On a robot's forearm a flat oval pad, 112 x 40 mm with round ends, has a window of 86 x 28 mm in its middle with a foam gasket round it. We need the part that closes the window and carries, in a row along the pad's centre line, a push button (M12 thread), a three-pin socket (M8) and a five-pin socket (M16 body), all fixed with nuts behind. Measured from the middle, the pad has M3 threads at ±49 mm. A circuit board of 82 x 26 mm hangs 40 mm behind the part on two M3 standoffs at ±36 mm. Plugs are pushed in and pulled by hand, in dusty air. One per arm, 200 arms a year.

Everything has to sit in one row between the standoffs, so I start with the nuts. The M16 nut is 19 mm across flats and goes at +19 mm; the M8 follows at -2 and the M12 button at -21. That leaves 8.7 mm of metal between the fittings' holes, and every nut passes through the 28 mm window.

The plate is 3 mm 5052, laser-cut with all its holes: 12.3, 8.3 and 16.3 mm for the fittings and 3.4 mm for the M3 screws. It is stiff enough for a hand on a plug, and thin enough for short panel threads.

The outline repeats the pad's oval, 1 mm smaller all round at 110 x 38 mm, so small errors in the casting don't leave an edge standing over. The board hangs from the plate itself, so a fitter lifts sockets and board out together and can plug the wires outside the window. The plate is tumbled and then painted.

The model, in build123d:

```python
"""Socket plate."""

from build123d import *

CLEAR = {3: 3.4, 4: 4.5, 5: 5.5, 6: 6.6, 8: 9}
PORT_L = 112
PORT_W = 40
PORT_SCREWS = ((-49, 0), (49, 0))
PORT_PLATE_T, PORT_MARGIN = 3, 1
PORT_FITTINGS = {"Teach button": (-21, 12), "M8 socket": (-2, 8), "M12 socket": (19, 16)}  # place along the pad, thread
TOOL_BOARD_POSTS = ((-36, 0), (36, 0))

with BuildPart() as plate:
    with BuildSketch():
        SlotOverall(PORT_L - 2 * PORT_MARGIN, PORT_W - 2 * PORT_MARGIN)
    extrude(amount=PORT_PLATE_T)
    with Locations(*PORT_SCREWS, *TOOL_BOARD_POSTS):
        Hole(CLEAR[3] / 2)
    for x, thread in PORT_FITTINGS.values():
        with Locations((x, 0)):
            Hole(thread / 2 + 0.15)

result = plate.part
```
